- Running surface of a driven wheel on a 19 kg greenhouse robot that rolls on aluminium rails at 0.2 m/s.
- Hub: a plain aluminium rim, 66 mm in diameter and 24 mm wide.
- Rail: its top lies 38 mm below the axle. It is 28 mm wide and flat, with an open slot of 8.2 mm along its middle, and the wheel is centred over it.
- Load: up to 95 N when the robot rocks on two wheels, with up to 37 N of drive at the tread.
- Damp air, soil grit, fertiliser.
- Eight a year.

The tread has to grip smooth aluminium and survive grit, so I choose polyurethane. A moulded tyre needs a tool, which eight a year won't pay for. A ring from thick-walled tube needs only a lathe: such tube isn't sold true enough for a thin, even glue line, so I have the bore and the outside turned to size before the ring is cut off square.

The axle height sets the outside at 76 mm. The bore is 66.1 mm, which leaves 0.05 mm all round for adhesive on the 66 mm rim, and the wall is then 4.95 mm. Driving puts 37 x 38 / 33 = 43 N on a bond of nearly 5,000 mm², about 0.01 MPa, so the ring needs no key or lip.

I make it the full 24 mm wide. The rail's slot takes 8.2 mm out of the middle, and 7.9 mm of tread still bears on each side of it.

CAD program (OpenSCAD, mm):

```openscad
// Tyre.

$fn = 192;

WHEEL_D = 76;
WHEEL_WIDTH = 24;
HUB_D = 66;
TYRE_BORE = HUB_D + 0.1;
eps = 0.01;

module disc(d, z0, z1) {
    translate([0, 0, z0])
        cylinder(d = d, h = z1 - z0);
}

difference() {
    disc(WHEEL_D, 0, WHEEL_WIDTH);
    disc(TYRE_BORE, -eps, WHEEL_WIDTH + eps);
}
```
